A plain guide for the height-adjustable top plate of a laboratory tube mixer.

- Two sit in each of the plate's two collars, one from each end, and slide on a fixed post of 20 mm stainless bar.
- Seat, measured from the collar's end face: bore 23 mm to 18 mm deep, then a groove 24 mm across and 2.5 mm wide, then 21.5 mm. The collar is 55 mm long and its end face at least 32 mm across.
- It goes in by hand pressure or a light press and must stay in when the post drags on it.
- The 1.8 kg plate must sink by its own weight, though the welded collars' spacing scatters a little.
- Hung on one post, the plate may sag by at most 4 mm at the other, 367 mm away, through play. The post's straight part then ends 11 mm short of the collar's upper end.
- A clamp screw between the liners presses the post sideways with up to 1.7 kN; the nearer liner takes about 900 N.
- No lubricant. 5 to 40 °C, wiped with detergent or 70% ethanol.
- 2,400 a year.

Acetal slides dry on stainless steel and stands the cleaning agents. At 2,400 a year I turn it from bar, bored and parted off in one chucking, which needs no mould.

The body is 23.08 mm across, a light press in the 23 mm bore. Behind it a 23.7 mm bead snaps into the groove. Passing the bore squeezes it by 0.7 / 23.7 = 3%, which acetal takes without a slit. The bead's tip tapers to 22.7 mm, so it enters by itself. A 26 mm flange, 1.5 mm thick, stops the liner at the collar's face.

The bore is 20.4 mm. Pressing in closes it by about 0.08 mm, which leaves some 0.3 mm of play. That takes up the collars' scatter, so the plate doesn't jam. The flanges' outer faces are 58 mm apart, but with the plate raised to swing aside the post reaches through only 45.5 mm of that, so the sag is at most 0.4 / 45.5 x 367 = 3.2 mm.

Over its full 21.5 mm the clamp's push gives a mean pressure of 900 / (20 x 21.5) = 2 MPa.

CAD program (FreeCAD, mm):

```python
"""Liner. Its bead snaps into the collar's groove."""

import FreeCAD as App
import Part
from FreeCAD import Vector

POST_D = 20
COLLAR_BORE = 23
EDGE = 0.5
LINER_D, LINER_L, LINER_FLANGE_D, LINER_FLANGE_T = COLLAR_BORE + 0.08, 20, 26, 1.5
LINER_BORE = POST_D + 0.4  # takes up the scatter of the welded collars, so that the plate sinks by its weight
BEAD_D = 23.7
BEAD_L = 2
BEAD_AT = LINER_L - BEAD_L

liner = Part.makeCylinder(LINER_D / 2, BEAD_AT, Vector(0, 0, -BEAD_AT))
bead = Part.makeCylinder(BEAD_D / 2, EDGE, Vector(0, 0, -BEAD_AT - EDGE))
lead_in = Part.makeCone(BEAD_D / 2 - EDGE, BEAD_D / 2, BEAD_L - EDGE, Vector(0, 0, -LINER_L))
flange = Part.makeCylinder(LINER_FLANGE_D / 2, LINER_FLANGE_T)
bore = Part.makeCylinder(LINER_BORE / 2, LINER_L + LINER_FLANGE_T + 2, Vector(0, 0, -LINER_L - 1))

liner = liner.multiFuse([bead, lead_in, flange]).cut(bore).removeSplitter()

result = liner
Part.show(result)
```
